Design the cover that holds the lenses over a microscope's lamp. Heights are from the desk, distances from the optical axis.

- It stands on a deck that is 46.7 mm high at the axis and rises 6 degrees backward. The deck ends 52 mm behind the axis, and the cover also closes the gap between there and the carriage. Two 2.9 mm tapping screws come up through the deck, 34 mm in front and 42 mm behind.
- The LED's board is at 45 mm. A domed collector lens, 32 mm across with a 1.5 mm rim, has its flat face at 66 mm.
- Above it go a 32 x 1.7 mm diffuser and, loose on top, a 45 mm filter that fingers can lift out.
- Room: 40 mm to each side, but only 35.4 mm to each side between the stand's two cheeks, which rise above the deck's slope from 57 mm behind the axis; 45 mm forward, 84 mm back (a moving carriage passes there), and 90 mm high under the condenser.
- The lamp circuit draws 3.5 W; the surface is wiped with ethanol.
- 4,000 a year.

Seats for lens, diffuser and filter and two screw posts fit in one ABS moulding, so nothing has to be aligned at assembly. The mould parts along the sloping rim, which then sits flat on the deck.

The low body has walls of about 2.2 mm. It reaches 35 mm to each side, which leaves half a millimetre to the cheeks, and ends at 80 mm behind the axis, over the gap and clear of the carriage. A round turret rises from it to 83 mm, 7 mm below the condenser.

Inside the turret hangs a short tube. The collector enters from below: its rim lies in a 32.1 mm pocket and its dome meets the edge of a 30.3 mm bore, which sets its height. Nothing stands under it, so it is glued in. The diffuser drops in from above on its own ledge and is glued too. Over it is a 45.8 mm seat, 2.5 mm deep, for the loose filter, with scallops across the rim for the fingers.

Two 6.2 mm posts with 2.4 mm pilot holes take the screws, so none shows from above.

CAD program (build123d, mm):

```python
"""Lamp housing."""

from math import radians, tan
from build123d import *

DRAFT = 0.6
BASE_FRONT = -45
DECK_Z = 42
DECK_SLOPE = 6
LAMP_SCREWS = [(0, -34), (0, 42)]
LAMP_TOP = 83
COLLECTOR_Z = 66
CUT = Mode.SUBTRACT
UP = (0, 0, 1)
DOWN = (0, 0, -1)


def slope(angle):
    return tan(radians(angle))


def deck(y):
    return DECK_Z + (y - BASE_FRONT) * slope(DECK_SLOPE)


def facing(at, way):
    return Location(Plane(at, z_dir=way))


def disc(d, z0, z1, at=(0, 0), draft=0, mode=Mode.ADD, on=Location()):
    """A round boss or hole, d across at z0 and narrowing by the draft toward z1."""
    plane, h = Plane(on * facing((*at, z0), UP if z1 > z0 else DOWN)), abs(z1 - z0)
    add(Solid.make_cone(d / 2, d / 2 - h * slope(draft), h, plane) if draft else Solid.make_cylinder(d / 2, h, plane), mode=mode)


def pad(sketch, z0, z1, draft=0, mode=Mode.ADD, on=Plane.XY):
    """A sketch extruded from z0 to z1, narrowing by the draft."""
    face = (on.offset(z0) * sketch).face()
    way = on.z_dir * (z1 - z0)
    extrude(face if face.normal_at().dot(way) > 0 else -face, way.length, taper=draft, mode=mode)


def outline(*corners):
    """A polygon; a third number rounds its corner."""
    with BuildSketch() as sketch:
        Polygon(*[c[:2] for c in corners], align=None)
        for x, y, r in (c for c in corners if len(c) == 3 and c[2]):
            fillet(sketch.vertices().sort_by_distance((x, y, 0))[0], r)
    return sketch.sketch


def bowed(half, front, rear, bow, r, rear_r=1.5):
    """A plan with straight sides and a bowed front."""
    with BuildSketch() as sketch:
        with BuildLine():
            Polyline((half, front + bow), (half, rear), (-half, rear), (-half, front + bow))
            ThreePointArc((-half, front + bow), (0, front), (half, front + bow))
        make_face()
        fillet(sketch.vertices().group_by(Axis.Y)[0], r)
        fillet(sketch.vertices().group_by(Axis.Y)[-1], rear_r)
    return sketch.sketch


def turn(*profile, mode=Mode.ADD):
    """Revolves a section of (diameter, z) corners about z."""
    revolve((Plane.XZ * outline(*[(d / 2, *rest) for d, *rest in profile])).face(), Axis.Z, mode=mode)


def lamp_housing_core():
    with BuildPart() as core:
        pad(bowed(33, BASE_FRONT + 6, 77.8, 18, 12), DECK_Z - 2, 64.8, 1)
        turn((0, 60), (58, 60), (57.2, 73.4), (50.8, LAMP_TOP - 4.7), (35.2, LAMP_TOP - 4.7), (34.8, COLLECTOR_Z), (32.16, COLLECTOR_Z),
             (32.08, COLLECTOR_Z + 3.2), (30.3, COLLECTOR_Z + 3.2), (29.9, LAMP_TOP - 7), (0, LAMP_TOP - 7))
    return core.part


with BuildPart() as housing:
    pad(bowed(35.2, BASE_FRONT + 3.8, 80, 19, 14, 3), DECK_Z - 2, 67, 1)
    fillet(housing.edges().group_by(Axis.Z)[-1], 1.5)
    turn((0, 66), (62, 66), (61.6, 74, 3), (52, LAMP_TOP, 1), (0, LAMP_TOP))
    add(lamp_housing_core(), mode=CUT)
    for x, y in LAMP_SCREWS:
        disc(6.2, 65.5, DECK_Z - 2, (x, y), DRAFT)
        disc(2.4, deck(y) - 1, deck(y) + 11, (x, y), 0.5, CUT)
    split(bisect_by=Plane((0, 0, deck(0)), z_dir=(0, -slope(DECK_SLOPE), 1)))
    top = LAMP_TOP  # seats for a 45 mm filter and for the diffuser
    turn((0, top), (45.8, top), (45.5, top - 2.5), (32.16, top - 2.5), (32.1, top - 4.3), (30, top - 4.3), (29.9, top - 7), (0, top - 7), mode=CUT)
    disc(32, -35, 35, (0, top + 13.8), mode=CUT, on=Rot(X=90))  # finger scallops

result = housing.part
```
